- Job: ties the two inner webs of a mobile robot's welded steel frame together between the battery bay and an end bay, and carries the fan that moves air between them.
- Datum: top of the floor plate, midway between the webs.
- Webs: 6 mm steel, inner faces 364 mm apart.
- Fan: 92 mm square and 25 mm thick, on the end-bay side, centred 188 mm up. Four M4 screws on an 82.5 mm square.
- The fan's open battery side must be guarded from loose cables.
- Cables cross from bay to bay 293 mm up and higher.
- On each web, the head of an M10 screw stands out 10 mm above the plate's top corner, from 283 mm up.
- Load: up to 3.4 kN sideways from a steered wheel at peak torque. Assume that this plate takes all of it.
- Indoors, dry.
- 120 a year.

The plate has to brace, hold a fan and let air through, so one flat piece does all three. It is 6 mm S355, laser cut, and is welded in and coated with the frame.

It fills the 364 mm between the webs and stands 278 mm high, 5 mm under the screw heads on the webs and 15 mm under the lowest cable. The fan's grille is cut into the plate itself: six slots 8 mm wide with 6 mm bars between them, their lengths following the fan's round opening. That saves a separate guard on the battery side. The four M4 threads are tapped after welding, so they stay on their square.

A window of 280 x 80 mm lies below the fan. It leaves two legs 42 mm wide, which are the weakest place. With 1.7 kN on each, bending is 1.7 kN x 40 mm = 68 N m on 1,764 mm³, or 39 MPa. Corners of 15 mm radius keep the peaks down.

The model, in FreeCAD:

```python
"""Mid diaphragm, drawn flat: y is the height above the ground, with the top of the floor plate at y = 52. The fan sits on the face z = 6."""

import math
import FreeCAD as App
import Part
from FreeCAD import Vector

WEB = 6
FLOOR_Z = 52
INNER_Y = 188
MID_DIAPHRAGM_Z = 330
FAN_Z = 240
FAN_PITCH = 82.5
FAN_SLOTS = [(y, 2 * round(math.sqrt(44**2 - y**2))) for y in range(-35, 36, 14)]
BOTH = (1, -1)


def corners(length, width, at=(0, 0)):
    """The corners of a rectangle; two points if one side is 0."""
    return sorted({(at[0] + i * length / 2, at[1] + j * width / 2) for i in BOTH for j in BOTH})


def oblong(x, y, radius=0):
    box = Part.makeBox(x[1] - x[0], y[1] - y[0], WEB, Vector(x[0], y[0], 0))
    if not radius:
        return box
    upright = [e for e in box.Edges if e.BoundBox.ZLength > WEB / 2]
    return box.makeFillet(radius, upright)


def span(size, middle=0):
    return middle - size / 2, middle + size / 2


def slot(length, width, y):
    r = width / 2
    x = length / 2 - r
    wire = Part.Wire([
        Part.LineSegment(Vector(-x, y - r, 0), Vector(x, y - r, 0)).toShape(),
        Part.Arc(Vector(x, y - r, 0), Vector(x + r, y, 0), Vector(x, y + r, 0)).toShape(),
        Part.LineSegment(Vector(x, y + r, 0), Vector(-x, y + r, 0)).toShape(),
        Part.Arc(Vector(-x, y + r, 0), Vector(-x - r, y, 0), Vector(-x, y - r, 0)).toShape(),
    ])
    return Part.Face(wire).extrude(Vector(0, 0, WEB))


def holes(d, at):
    return [Part.makeCylinder(d / 2, WEB, Vector(x, y, 0)) for x, y in at]


part = oblong(span(2 * (INNER_Y - WEB)), (FLOOR_Z, MID_DIAPHRAGM_Z))
cuts = [oblong(span(280), (80, 160), 15)]
for y, length in FAN_SLOTS:
    cuts.append(slot(length, 8, FAN_Z + y))
cuts += holes(4, corners(FAN_PITCH, FAN_PITCH, (0, FAN_Z)))

result = part.cut(cuts)
Part.show(result)
```
